- Keeps rain out between a robot's sloping rear wall and the panel with its switch and charging socket.
- The panel is flat and stiff, 85 x 53 mm with 4 mm corners.
- It covers a window of 68 x 28 mm with 4 mm corners, on the same centre. Switch and socket bodies pass through it.
- Six M4 screws clamp the panel, at -36, 0 and 36 mm along its length and ±20.5 mm across. There is no hard stop under it.
- The wall is powder-coated sheet, not machined.
- The panel comes off for service and goes back on the same seal. 25 a year.

A coated sheet wall is slightly uneven, and M4 screws should close the joint without bending anything. That asks for a soft closed-cell sponge, not solid rubber. It is cut from sheet straight from the drawing, since 25 a year don't pay for a die.

I choose 1.5 mm, to be tightened to about 1 mm. A third of squeeze follows the wall's unevenness and still springs back after the panel has been off.

The outline follows the panel and the opening follows the window, so nothing projects into the switch or socket. That leaves a band 8.5 mm wide at the ends and 12.5 mm along the sides. The 4.5 mm screw holes lie inside this band with sponge all round them. One closed ring has no joint that could leak.

The part in build123d (millimetres):

```python
"""Panel gasket."""

from build123d import *

CLEAR = {3: 3.4, 4: 4.5, 5: 5.5, 6: 6.6, 8: 9, 10: 11}
GASKET_T = 1.5
COVER_H, COVER_ROW = 53, 20.5


def grid(us, vs):
    return [(u, v) for u in us for v in vs]


PANEL = dict(size=(85, COVER_H), r=4, m=4, screws=grid((-36, 0, 36), (-COVER_ROW, COVER_ROW)), window=(68, 28))
WINDOW_R = 4


def pierced(outline, t, *holes):
    """A flat plate from its outline, with holes (diameter, places)."""
    with BuildPart() as plate:
        extrude(outline, amount=t, dir=(0, 0, 1))
        for d, places in holes:
            with Locations(*places):
                Hole(d / 2)
    return plate.part


def oblong(length, width, r, at=(0, 0)):
    with BuildSketch() as face:
        with Locations(at):
            RectangleRounded(length, width, r)
    return face.sketch


def cover_plate(cover, t):
    return pierced(oblong(*cover["size"], cover["r"]), t, (CLEAR[cover["m"]], cover["screws"]))


cover = PANEL

with BuildPart() as gasket:
    add(cover_plate(cover, GASKET_T))
    extrude(oblong(*cover["window"], WINDOW_R), amount=GASKET_T, mode=Mode.SUBTRACT)

result = gasket.part
```
